In a toy's disc launcher, 100,000 a year, this slide turns a crank's motion into a straight stroke and shoves the lowest of a stack of foam discs, 40 mm across and 5 mm thick with a 14 mm hole, at least 14 mm forward into a pair of rollers, then returns under the next disc. The discs lie on a 1.8 mm deck, which has a slot 3.9 mm wide along the stroke, with their centre 19 mm behind the crank's axis; below the deck's top, the crank gear ends at 11.3 mm, its 3 mm pin (10 mm throw) at 14 mm and the floor lies at 14.3 mm. Rails guide the slide at 13.7 mm each side of the crank, a 6.3 mm pinion 16.5 mm to one side ends 11.8 mm down, and a stalled motor pushes with 22 N at mid-stroke.

The crank's sideways motion has to vanish, so the slide is a yoke with a cross slot, 3.2 mm wide for the 3 mm pin. Acetal slides on the deck parts without grease, and moulding gives yoke and pawl in one piece.

The room between gear and floor is 3 mm, so the yoke is 2.5 mm thick. It is 27 mm wide, 0.2 mm short of each rail. Its upper edges are cut back by 0.9 mm, because they would otherwise touch the pinion.

A pawl 3.5 mm wide and 8 mm long rises through the deck to 2.8 mm above it, about half a disc. Right back it stands 2.3 mm behind the disc, so the 20 mm stroke moves the disc 17.7 mm, more than the 14 needed. The pawl meets the disc 2.3 mm into the stroke, where the crank's lever is only 6.4 mm, so a jam there pushes with 22 x 10 / 6.4 = 34 N, against 22 at mid-stroke. The pawl's root then sees 34 x 13 / 37 = 12 MPa. The flat arm that joins it to the yoke is 2.5 mm thick and 12 mm wide to past the pawl's end, and sees 34 x 14 / 12.5 = 38 MPa, against acetal's yield of some 65. An arm 5.5 mm wide would just bear the mid-stroke stall, with 22 x 14 / 5.7 = 54 MPa, but the jam would put 34 x 14 / 5.7 = 84 MPa on it, about 20 too much. The 38 MPa is an average: the narrow pawl loads the middle of the arm most. So a radius of 1 mm runs round the pawl's root, where a sharp corner would add to the tension in front, and the arm runs on 1.5 mm behind the pawl to make room for it. A jam, above all near the ends of the stroke where the force is higher, is to be tested.

The pawl's back slopes at 25 degrees, so it slides under the next disc on the return.

CAD program (CadQuery, mm):

```python
"""Pusher, drawn right back: -Y is forward and Z up; the deck's top lies at z = -16.5, the crank's axis at x = 0, y = -6."""

import math
import cadquery as cq

FINE = 0.65

DISC_D = 40
MAGAZINE = (0, 13)
DECK_TOP = -16.5
DECK_UNDER = -18.3
CRANK = (0, -6)
THROW = 10
YOKE_TOP = -28.1
YOKE_UNDER = -30.6
YOKE_HALF = 13.5
OVERTRAVEL = 2.3  # right back, the pawl stands so far behind a centred disc
PAWL_Y, PAWL_HALF, PAWL_LENGTH, PAWL_TOP = MAGAZINE[1] + DISC_D / 2 + OVERTRAVEL, 1.75, 8, DECK_TOP + 2.8
ARM_HALF, ARM_TAIL, PAWL_ROOT_R = 6, 1.5, 1  # the arm's half width, its length behind the pawl, and the radius round the pawl's root

slot_y = CRANK[1] + THROW
arm_end = PAWL_Y + PAWL_LENGTH + ARM_TAIL
pusher = (
    cq.Workplane("XY", origin=(0, 0, YOKE_UNDER))
    .polyline([
        (YOKE_HALF, slot_y - 5), (YOKE_HALF, slot_y + 5), (ARM_HALF, slot_y + 5), (ARM_HALF, arm_end),
        (-ARM_HALF, arm_end), (-ARM_HALF, slot_y + 5), (-YOKE_HALF, slot_y + 5), (-YOKE_HALF, slot_y - 5),
    ])
    .close()
    .extrude(YOKE_TOP - YOKE_UNDER)
)
pusher = pusher.edges("|Z").edges("<X or >X").fillet(1)
pusher = (
    pusher.edges("|Z")
    .edges(cq.selectors.BoxSelector(
        (-ARM_HALF - 0.5, slot_y + 4.5, YOKE_UNDER), (ARM_HALF + 0.5, slot_y + 5.5, YOKE_TOP)
    ))
    .fillet(2)
)

# the pawl has its sizes at the deck's underside and narrows upward
pawl_root = YOKE_TOP - 0.5
spread = (DECK_UNDER - pawl_root) * math.tan(math.radians(FINE))
pawl = (
    cq.Workplane("XY", origin=(0, PAWL_Y + PAWL_LENGTH / 2, pawl_root))
    .rect(2 * (PAWL_HALF + spread), PAWL_LENGTH + 2 * spread)
    .extrude(PAWL_TOP - pawl_root, taper=FINE)
)
pusher = pusher.union(pawl)
pusher = pusher.edges(cq.selectors.BoxSelector(
    (-PAWL_HALF - 1, PAWL_Y - 1, YOKE_TOP - 0.1), (PAWL_HALF + 1, PAWL_Y + PAWL_LENGTH + 1, YOKE_TOP + 0.1)
)).fillet(PAWL_ROOT_R)  # a jam bends the arm most in front of the pawl

# a ramp of 25 degrees slides back under the next disc
ramp = (
    cq.Workplane("YZ")
    .polyline([(PAWL_Y + 1.2, PAWL_TOP), (PAWL_Y + PAWL_LENGTH + 0.2, DECK_TOP - 0.4), (50, 0), (PAWL_Y + 1.2, 0)])
    .close()
    .extrude(5, both=True)
)
# the yoke's edges pass under the last pinion
steps = (
    cq.Workplane("XY", origin=(0, slot_y, YOKE_TOP - 0.9))
    .pushPoints([(-YOKE_HALF - 0.1, 0), (YOKE_HALF + 0.1, 0)])
    .rect(2, 12)
    .extrude(2)
)
slot = (
    cq.Workplane("XY", origin=(0, slot_y, YOKE_UNDER))
    .slot2D(2 * THROW + 0.6 + 3.2, 3.2)
    .extrude(3)
)

result = pusher.cut(ramp).cut(steps).cut(slot)
```
